- Job: one of two upright guides on which a sprung drive wheel of an indoor robot moves up and down.
- Datum: top face of the lower plate, z = 0.
- Lower plate: 4 mm thick, with a reamed 8 mm hole.
- Upper plate: underside at z = 92 mm, 6 mm thick. Its 8 mm hole is straight for 3.3 mm, then opens at 90° to 13.4 mm.
- Both plates can be reached from outside.
- A ball bush, 12 mm bore and 57 mm long, runs on the rod. Its lower end travels from z = 3 to 32 mm.
- Load: 50 N sideways where the wheel meets the floor, always 122 mm below the bush's lower end, reaching the rod through the bush.
- Floors are mopped, so the rod gets damp.
- 800 a year.

Balls run directly on this rod, so its surface must be hard as well as rustproof. I take hardened shaft steel, turned, ground to 11.96 mm and hard chromed up to its running size in the 12 mm bush. Both ends are masked from the chrome: 0.02 mm a side would bring the 7.97 mm spigots to 8.01 mm, which can jam in a reamed 8 mm hole. That leaves bare steel in the damp, so spigots and shoulder faces are greased at assembly; the threads stay dry for threadlocker.

The wheel moves with the bush, whose middle stays 150 mm above the floor, so the moment is 50 × 150 = 7.5 N m. Even if one section took all of it, beside the threaded hole, the stress would be 7,500/157 = 48 MPa. The bush sets the diameter; strength doesn't.

Shoulders 92 mm apart seat on the plates. A spigot at each end, 7.97 mm across and 2 mm long, centres the rod in the reamed hole and stays within the upper hole's 3.3 mm straight part. Each end has an M6 thread 16 mm deep, so a screw through either plate pulls the shoulder tight. Small chamfers lead the rod into bush and holes.

The model, in OpenSCAD:

```openscad
// Guide rod.

$fn = 96;

PITCH = 1;  // M6
TAP_DEPTH = 16;  // blind M6 holes
DRILL_DEPTH = 20;
ROD_D = 11.96;
SPIGOT_D = 8;  // each end of a rod sits in an H7 hole of its plate
SPIGOT_L = 2;
SPIGOT_PLAY = 0.03;
CASTOR_H = 100;
BASE_T = 4;
BASE_Z = CASTOR_H;
FLOOR_Z = BASE_Z + BASE_T;
BASE_TOP_Z = 196;
BASE_POST_L = BASE_TOP_Z - FLOOR_Z;
CHAMFER = 0.3;
eps = 0.01;

// A standing cylinder with both ends chamfered.
module chamfered_cylinder(d, h, c) {
    rotate_extrude()
        polygon([
            [0, 0], [d / 2 - c, 0], [d / 2, c],
            [d / 2, h - c], [d / 2 - c, h], [0, h]
        ]);
}

// A hole going down from the origin.
module drill(d, depth) {
    translate([0, 0, -depth])
        cylinder(d = d, h = depth + eps);
}

module blind_m6() {
    drill(6, TAP_DEPTH);
    drill(6 - PITCH, DRILL_DEPTH);
}

module rod() {
    difference() {
        union() {
            chamfered_cylinder(ROD_D, BASE_POST_L, CHAMFER);
            // the spigots, one at each end
            translate([0, 0, -SPIGOT_L])
                chamfered_cylinder(SPIGOT_D - SPIGOT_PLAY, BASE_POST_L + 2 * SPIGOT_L, CHAMFER);
        }
        translate([0, 0, BASE_POST_L + SPIGOT_L])
            blind_m6();
        translate([0, 0, -SPIGOT_L])
            mirror([0, 0, 1])
                blind_m6();
    }
}

rod();
```
